Inside a robot's hollow column, the cables coming up from the base must be held on the swing axis, so that turning only twists them. This part carries their clamps. Distances are from the inside of the column's front wall.

- Column: mild steel box, 384 clear from front wall to rear wall.
- Main clamp: 146 wide, 40 high, centred at 142; two M8 screws 126 apart.
- Small clamp: 64 wide, 20 high, centred at 282 at the same height; two M4 screws 48 apart.
- Both clamps lie against one vertical face, 28 to the right of the swing axis. Their screws come from a hatch in the left wall; nothing can be reached behind.
- Load: about 50 N of hanging cable, and its twist over 350°.
- One per robot, 150 a year.

Both clamps want the same flat face, and the walls in front and behind are the nearest support. So a single straight bar spans the column and is welded to both.

It is 40 x 8 flat bar in S235, sawn to 383.6, which leaves 0.2 at each end to slide it in if the column is true to size. A box this large can be a millimetre or more off, so its inside is measured first and the bar sawn 0.4 shorter than that. The 40 mm width backs the main clamp over its full height.

As nobody can reach behind the bar to hold nuts, all four holes are tapped through: M8 for the main clamp, M4 for the small one. The 8 mm thickness gives the M8 one diameter of thread, ample for 50 N. The holes sit off the bar's middle because the swing axis is nearer the front wall.

The model, in build123d:

```python
"""Clamp bar, lying with the clamps' face up. x = 0 is its middle, 192 from the inside of the column's front wall, and x runs toward that wall."""

import math
from dataclasses import dataclass
from types import SimpleNamespace as Size
from build123d import *

STAND = (Align.CENTER, Align.CENTER, Align.MIN)
HANG = (Align.CENTER, Align.CENTER, Align.MAX)
PITCH = {3: 0.5, 4: 0.7, 5: 0.8, 6: 1.0, 8: 1.25, 10: 1.5, 12: 1.75, 16: 2.0, 20: 2.5}
WELD_GAP = 0.2


@dataclass
class Holes:
    """Like holes, entered from a face: drilled, tapped or reamed."""
    face: Plane
    at: list
    d: float
    depth: float
    kind: str = "drill"
    blind: bool = False
    counter: tuple = None
    sink: float = 0
    fine: float = 0

    @property
    def pitch(self):
        return self.fine or PITCH[self.d]

    @property
    def core(self):
        return round(self.d - self.pitch, 1) if self.kind == "tap" else self.d

    @property
    def drilled(self):
        return self.depth + (3 * self.pitch if self.blind and self.kind == "tap" else 0)


def top(z):
    return Plane.XY.offset(z)


def polar(r, angle):
    return r * math.cos(math.radians(angle)), r * math.sin(math.radians(angle))


def circle_of(d, count, start=0):
    return [polar(d / 2, start + 360 * k / count) for k in range(count)]


def grid(dx, dy, nx=2, ny=2, about=(0, 0)):
    return [(about[0] + dx * (i - (nx - 1) / 2), about[1] + dy * (j - (ny - 1) / 2)) for j in range(ny) for i in range(nx)]


SEAT = Size(t=20, hole=470, sunk=2, outer=616, z=318)  # the plate that carries the slewing ring
HARNESS = Size(w=146, deep=56, h=40, ways=grid(18, 18, 6, 2, (0, 28)), screws=grid(126, 0, 2, 1), screw=8, z=1560,  # split clamp with a rubber insert for each lead
               leads=(8, 7, 8, 8, 7, 8, 12, 0, 12, 11, 9, 12))
LEAD_CLAMP = Size(w=64, deep=44, h=20, ways=grid(18, 0, 2, 1, (0, 22)), screws=grid(48, 0, 2, 1), screw=4, leads=(12, 8), y=140)  # the same for two leads, in column and gripper
SLEW = Size(m=4, teeth=150, backlash=0.08, race=490, play=0.25, bore=390, h=46, step=10, z=SEAT.z + SEAT.t - SEAT.sunk, outer=circle_of(540, 18), inner=circle_of(436, 18),
            ports=[polar(218, a) for a in (10, 170)], nipple=52)
TABLE = Size(d=720, hole=360, t=24.5, stock=25, sunk=2, land=596, web=21, z=SLEW.z + SLEW.step + SLEW.h - 2)
FOOT = Size(d=872, t=25, sunk=2.5, seat=(590, 724), hole=220, z=TABLE.z + TABLE.t - 2.5, bolts=[polar(330, a) for a in range(135, 406, 30)], dowels=circle_of(660, 2), dowel=12)
COLUMN = Size(w=350, deep=400, wall=8, r=16, h=3000, front=-150, z=FOOT.z + FOOT.t)
COLUMN_Y = COLUMN.front + COLUMN.deep / 2
CLAMP_BAR = Size(long=COLUMN.deep - 2 * (COLUMN.wall + WELD_GAP), t=8, h=40)  # across the column: it holds the upper harness clamp on the swing axis


def clamp_taps(clamp, t, at=(0, 0)):
    return Holes(top(t), [(at[0] + x, at[1]) for x, _ in clamp.screws], clamp.screw, t, "tap")


CLAMP_BAR_TAPS = [clamp_taps(clamp, CLAMP_BAR.t, (COLUMN_Y - y, 0)) for clamp, y in ((HARNESS, 0), (LEAD_CLAMP, LEAD_CLAMP.y))]


def drill(*patterns):
    """Cuts hole patterns into the piece that is being built."""
    for h in patterns:
        with Locations(h.face), Locations(*h.at):
            Cylinder(h.d / 2, h.depth, align=HANG, mode=Mode.SUBTRACT)
            if h.drilled > h.depth:
                Cylinder(h.core / 2, h.drilled, align=HANG, mode=Mode.SUBTRACT)
            if h.counter:
                Cylinder(h.counter[0] / 2, h.counter[1], align=HANG, mode=Mode.SUBTRACT)
            if h.sink:
                Cone(h.d / 2, h.sink / 2, (h.sink - h.d) / 2, align=HANG, mode=Mode.SUBTRACT)


with BuildPart() as bar:
    Box(CLAMP_BAR.long, CLAMP_BAR.h, CLAMP_BAR.t, align=STAND)
    drill(*CLAMP_BAR_TAPS)

result = bar.part
```
